Where the lead leaves a splashproof servo, we need a seal that also holds the lead against a tug. The lead is flat: three 1.1 mm wires side by side at 1.1 mm pitch, joined by webs.

Sizes in mm from the lead's axis, y outwards from the wall's outer face. The cap's wall is 2.5 thick and has an open-topped notch, 6.2 wide, with its floor at z −1.1. The case closes it with a flat rim at z 1.7. Along the inner 0.8 of the wall, the cap has a lip that rises to z 3; the notch interrupts it. Inside, the cap's floor is level with the notch's, and a screw boss stands on it at either side, up to z 1.4; the two are 8.4 apart where they come nearest, at y −3. Just outside that lip runs a groove, 1.15 wide and 0.65 deep from the rim, for a 0.9 rubber cord that must pass over your piece.

Outside, stay within 4 mm of the wall, since the servo is tilted through a tight opening. Grease and fuel may reach it. Make it for 50,000 servos a year.

Nitrile rubber stands grease and fuel, and is compression moulded round a core of the lead's own section, so the three wires and their webs are enclosed without gaps.

The neck is made larger than its notch: 7 mm wide for 6.2, and 3.2 mm high for the 2.8 between floor and rim. The notch squeezes its sides and the closed case its height, which seals the notch and clamps the lead.

Across its top, the neck continues the cap's groove at the same depth, so the cord crosses without a step. Behind that, a block rises 1.3 mm and fills the gap in the lip.

An inner flange, 8.2 mm wide and 1 mm thick, stops the piece from being pulled out. Outside, a tapered nose of the same width stops it from being pushed in and eases the lead's bend. It ends 3.45 mm from the wall, inside the limit.

CAD program (build123d, mm):

```python
"""Grommet. Its origin is on the lead's axis, at the outside of the case wall. The neck is drawn unsqueezed."""

import math
from build123d import *

CORNER_R = 1
LOWER_SEAM = 4.7
UPPER_SEAM = 26.4
DRAFT = 0.5  # of the tall moulded walls
SLOPE = math.tan(math.radians(DRAFT))
FLARE = SLOPE * (UPPER_SEAM - LOWER_SEAM)  # a side, by which the case's drafted walls spread down to its rim at LOWER_SEAM
EDGE_R = 0.3
LIP_INSET = 1.5
LIP_T = 0.8
LIP_H = 1.3
SEAL_W = 1.15
SEAL_DEPTH = 0.65
FLOOR_Z = 1.9
NOTCH_W, FLANGE_W, FLANGE_T, FLANGE_PLAY, NOSE_L, NOSE_H = 6.2, 8.2, 1, 0.05, 3.4, 4.4
PINCH, SIDE_PINCH = 0.2, 0.4
WIRE_D = WIRE_PITCH = 1.1
LEAD_Z = 3


def level(z):
    return Plane.XY.offset(z)


def bars(z, width, length, *centres):
    with BuildSketch(level(z)) as plan:
        with Locations(*centres):
            Rectangle(width, length)
    return plan.sketch


def lead_section():
    """Three wires and the webs between them."""
    with BuildSketch(Plane.XZ) as section:
        with GridLocations(WIRE_PITCH, 0, 3, 1):
            Circle(WIRE_D / 2)
        Rectangle(2 * WIRE_PITCH, WIRE_D / 2)
    return section.sketch


lip_y, wall = -FLARE - LIP_INSET, LIP_INSET + LIP_T + FLARE
floor, seam, lip_top = FLOOR_Z - LEAD_Z, LOWER_SEAM - LEAD_Z, LOWER_SEAM + LIP_H - LEAD_Z
with BuildPart() as grommet:
    extrude(bars(floor - PINCH, NOTCH_W + 2 * SIDE_PINCH, wall + 4 * FLANGE_PLAY, (0, -wall / 2)), seam - floor + 2 * PINCH)
    extrude(bars(seam + PINCH, FLANGE_W, SEAL_W, (0, lip_y + SEAL_W / 2)), -SEAL_DEPTH - PINCH, mode=Mode.SUBTRACT)  # continues the cap's groove
    extrude(bars(seam, NOTCH_W + 2 * SIDE_PINCH, LIP_T + 2 * FLANGE_PLAY, (0, lip_y - LIP_T / 2 - FLANGE_PLAY)), LIP_H)  # continues the cap's lip
    extrude(bars(floor, FLANGE_W, FLANGE_T, (0, -wall - FLANGE_PLAY - FLANGE_T / 2)), lip_top - floor)
    with BuildSketch(Plane.XZ.offset(-FLANGE_PLAY)):
        RectangleRounded(FLANGE_W, NOSE_H, CORNER_R)
    extrude(amount=-NOSE_L, taper=8)
    fillet(grommet.faces().sort_by(Axis.Y)[-1].edges(), EDGE_R)
    extrude(lead_section(), 2 * NOSE_L, both=True, mode=Mode.SUBTRACT)

result = grommet.part
```
